Our robot's motors show from the front, and it needs a chest. Two upright posts stand there with inner faces 50.2 mm apart. Four slit pins, 7.7 mm across, point inward from them: two on each side, 40 mm above and 40 mm below a common centre, which is your datum. Each pin reaches 4.8 mm in and has an 8.1 mm collar that needs a seat 0.9 mm deep. The motor housings start 5.1 mm behind the pins' axis. Forward there is room; it should stand out by 30 mm or more, so that it looks like a chest. Children will want to pin things on its front and its sides, with the same pins on a 10 mm grid. It carries only itself and those extras. 30,000 a year.

A flat plate would hide the motors but wouldn't look like a chest, so I use a three-faced shell: a front face with a slope above and below it. It stands 35.9 mm forward of the pins and is 49.8 mm wide, 0.2 mm clear of each post.

Four lugs, 9.8 mm wide, take the pins and end 4.9 mm behind their axis, just short of the motor housings. The front wall is 2 mm thick.

For extras there are three holes across the front, 20 mm apart, and four along each side. The side holes sit in a rail 4.4 mm thick. A 5.5 mm groove behind each rail lets them run right through and saves a thick edge that would sink.

The roots of the lugs would be too thick if they were solid. Each has a three-cornered pocket in its side, 8 mm deep, which leaves about 1.9 mm at its floor and no spot over about 3 mm round it. A pocket only 3 mm deep, as in the rails, would leave a lump of ABS about 6.5 mm thick behind it, beside a 2 mm wall, and that would sink in the slopes.

Injection moulded in ABS: the cavity forms the faces, the core the hollow back, and a slide on each side the holes there.

The model, in build123d:

```python
"""Chest cover. A three-faced cover: z forward from the axis of its lugs."""

from math import hypot, radians, tan
from build123d import *

PITCH = 10
GAP = 0.2  # between neighbours on the grid
THICK = PITCH - GAP
HALF = THICK / 2
HOLE, MOUTH, MOUTH_DEPTH = 7.5, 8.2, 0.9
DRAFT = 0.6
BORE_DRAFT = 0.8
MOUTH_DRAFT = 2
SHUT_OFF = 3
CHEST_HALF_WIDTH, CHEST_RISE, CHEST_LUG_Y, CHEST_FACE_Y = 24.9, 31, 40, 20
CHEST_WALL, CHEST_RAIL, CHEST_SLOT, CHEST_EDGE, CHEST_GUSSET = 2, 4.4, 5.5, 6, 16
CHEST_POCKETS = [(depth, [(side * y, z) for y, z in corners]) for side in (-1, 1) for depth, corners in (
    (8, [(35.9, 4.4), (39.8, 5.5), (34.6, 14)]),  # cores a lug's root, which would sink in the slope
    (3, [(13.4, 34.6), (15, 32.6), (16.6, 34.6)]), (3, [(13.4, 27.4), (15, 29.4), (16.6, 27.4)]), (3, [(23.8, 27.4), (27.2, 27.4), (25.2, 30.2)]))]
SHELL = 2


def rect(width, height, radius=0, at=(0, 0)):
    with BuildSketch() as sketch:
        with Locations(at):
            RectangleRounded(width, height, radius) if radius else Rectangle(width, height)
    return sketch.sketch


def disc(diameter, at=(0, 0)):
    with BuildSketch() as sketch:
        with Locations(at):
            Circle(diameter / 2)
    return sketch.sketch


def outline(*points):
    area = sum(a[0] * b[1] - a[1] * b[0] for a, b in zip(points, points[1:] + points[:1]))
    with BuildSketch() as sketch:
        Polygon(*(points if area > 0 else points[::-1]), align=None)
    return sketch.sketch


def prism(sketch, start, end, draft=DRAFT, mode=Mode.ADD, plane=Plane.XY):
    """Extrudes a sketch from height start to end over a plane, narrowing by the draft as it goes."""
    solid = extrude(sketch, amount=abs(end - start), taper=draft, mode=Mode.PRIVATE)
    solid = solid.mirror(Plane.XY) if end < start else solid
    return add(solid.moved(plane.location * Pos(Z=start)), mode=mode)


def turned(*profile, mode=Mode.ADD, plane=Plane.XY):
    """Revolves a profile of (radius, height) about a plane's normal."""
    solid = revolve(Plane.XZ * outline(*profile), Axis.Z, mode=Mode.PRIVATE)
    return add(solid.moved(plane.location), mode=mode)


def slope(length, angle=DRAFT):
    return length * tan(radians(angle))


def hole_radius(depth):
    """A kit hole's radius at a depth below its face."""
    return HOLE / 2 - slope(depth - MOUTH_DEPTH, BORE_DRAFT)


def kit_hole(depth, plane=Plane.XY):
    """A kit hole with its stepped mouth, down from the plane."""
    seat = MOUTH / 2 - slope(MOUTH_DEPTH, MOUTH_DRAFT)
    turned((0, 1), (MOUTH / 2 + slope(1, MOUTH_DRAFT), 1), (seat, -MOUTH_DEPTH), (HOLE / 2, -MOUTH_DEPTH), (hole_radius(depth), -depth), (0, -depth), mode=Mode.SUBTRACT, plane=plane)


def facing(origin, normal):
    return Plane(origin, z_dir=normal)


def chest_profile(inset=0):
    """The chest's outline from the side, as (y, z): round the lugs and the ends of the face."""
    with BuildSketch() as sketch:
        with BuildLine():
            Polyline((-CHEST_LUG_Y, 0), (CHEST_LUG_Y, 0), (CHEST_FACE_Y, CHEST_RISE), (-CHEST_FACE_Y, CHEST_RISE), close=True)
        make_face()
        offset(amount=HALF - inset)
    return sketch.sketch


face, rail = CHEST_RISE + HALF, CHEST_RISE - HALF
slot_x, lug_x, floor = CHEST_HALF_WIDTH - CHEST_RAIL - CHEST_SLOT / 2, CHEST_HALF_WIDTH - THICK, rail - 1.5
run = (CHEST_LUG_Y - CHEST_FACE_Y) / CHEST_RISE
inside = lambda z: (CHEST_LUG_Y - run * z + (HALF - CHEST_WALL - 0.1) * hypot(1, run), z)
under = [inside(floor), inside(CHEST_GUSSET), (CHEST_LUG_Y - HALF + 0.1, 0), (CHEST_LUG_Y - HALF + 0.3, -PITCH)]
with BuildPart() as piece:
    prism(chest_profile(), 0, CHEST_HALF_WIDTH, 0, plane=Plane.YZ)
    with BuildPart(mode=Mode.SUBTRACT):
        prism(rect(2 * (lug_x - SHELL), 3 * CHEST_LUG_Y), floor, face)
        prism(rect(2 * lug_x, 3 * CHEST_LUG_Y), -HALF, floor)
        prism(chest_profile(CHEST_WALL), -PITCH, CHEST_HALF_WIDTH, 0, Mode.INTERSECT, Plane.YZ)
    prism(outline(*under, *[(-y, z) for y, z in under[::-1]]), 0, CHEST_HALF_WIDTH, 0, Mode.SUBTRACT, Plane.YZ)
    prism(rect(2 * lug_x + 1, 3 * CHEST_LUG_Y), -HALF, CHEST_EDGE, SHUT_OFF, Mode.SUBTRACT)
    for side in (-1, 1):
        prism(rect(CHEST_SLOT, 2 * CHEST_FACE_Y, 0, (slot_x, side * (CHEST_FACE_Y + PITCH / 2 + GAP))), face, rail, mode=Mode.SUBTRACT)
        kit_hole(THICK + 1, facing((CHEST_HALF_WIDTH, side * CHEST_LUG_Y, 0), (1, 0, 0)))
        for y in (PITCH, 2 * PITCH):
            kit_hole(CHEST_RAIL + 1, facing((CHEST_HALF_WIDTH, side * y, CHEST_RISE), (1, 0, 0)))
    for depth, corners in CHEST_POCKETS:
        prism(outline(*corners), CHEST_HALF_WIDTH, CHEST_HALF_WIDTH - depth, 1, Mode.SUBTRACT, Plane.YZ)
    mirror(about=Plane.YZ)
    prism(disc(THICK + 0.6), face - 1, rail)
    with Locations((-2 * PITCH, 0), (0, 0), (2 * PITCH, 0)):
        kit_hole(THICK + 2, Plane.XY.offset(face))

result = piece.part
```
